The rotor of our servo motor is a stack of thin sheets 70 mm long, in three packs. Design one sheet that serves all three; we use 840,000 a year.

The packs slide onto a shaft seat of 22.07 mm and are bonded. All take the same shaft key, 6 mm wide, whose top stands 13.54 mm from the axis. Each carries eight magnets, evenly spaced, each an arc of 39° with an inner radius of 18.03 mm and 2.7 mm thick. They are glued on and then banded.

Against cogging, the magnets of each pack must stand 5° on from those of the pack before it. The sheet has to place the magnets round the rotor; no jig will do it. Peak torque is 9.4 N m and top speed 5,500 rpm.

One sheet for three angular positions means that the skew must come from the keyways. I cut three, at 0°, 130° and 230°. Eight poles repeat every 45°, so 130° is three poles less 5° and 230° is five poles plus 5°. Each pack takes the key in another one, and its magnets land 5° apart from the next pack's.

The material is M400-50A, 0.5 thick, with a bonding varnish that bakes each pack solid. A progressive die punches it.

The bore is 22.12, which slides over the seat and leaves a thin film for the bond. The keyways are 6.05 wide and reach out to 13.8, clear of the key's top. From their corners to the magnet seats 3.9 of iron remains.

The outside is 36 across, to match the magnets. Between each two stands a rib, 1.6 wide and 1.2 high. The magnets leave 1.9 there, so they have 0.3 of play and need no jig.

CAD program (FreeCAD, mm):

```python
"""Rotor lamination. The strip bears a bonding varnish: the sheets are baked into three packs, which are keyed and bonded to the shaft."""

import FreeCAD as App
import Part
from FreeCAD import Vector

SHEET_T = 0.5
POLES = 8
SKEW = 5
CORE_D = 36
SEAT_D = 22
CORE_BORE = 22.12
KEY_W = 6
KEY_OUT = 2.8
KEYWAY_ANGLES = [0, 3 * 360 / POLES - SKEW, 5 * 360 / POLES + SKEW]  # each pack of sheets takes the key in another keyway, which sets its skew
AXIS = Vector(0, 0, 1)


def rounded_block(width, length, radius, x):
    """A block as thick as the sheet, centred on (x, 0), with rounded upright edges."""
    block = Part.makeBox(width, length, SHEET_T, Vector(x - width / 2, -length / 2, 0))
    return block.makeFillet(radius, [e for e in block.Edges if e.BoundBox.ZLength > SHEET_T / 2])


RIB_W, RIB_H = 1.6, 1.2  # ribs between the magnets, which have 0.3 of play between two

# The core's outline: for each pole a magnet's round seat and a rib
rib = rounded_block(2 * RIB_H, RIB_W, 0.3, CORE_D / 2)
ribs = [rib.rotated(Vector(), AXIS, 180 / POLES + 360 / POLES * k) for k in range(POLES)]
# The cylinder's seam is turned into a rib, to keep the seats whole
core = Part.makeCylinder(CORE_D / 2, SHEET_T).rotated(Vector(), AXIS, 180 / POLES)
sheet = core.multiFuse(ribs).removeSplitter()

bore = Part.makeCylinder(CORE_BORE / 2, SHEET_T)
keyway = rounded_block(2 * KEY_OUT, KEY_W + 0.05, 0.25, SEAT_D / 2)
keyways = [keyway.rotated(Vector(), AXIS, angle) for angle in KEYWAY_ANGLES]

result = sheet.cut([bore, *keyways]).removeSplitter()
Part.show(result)
```
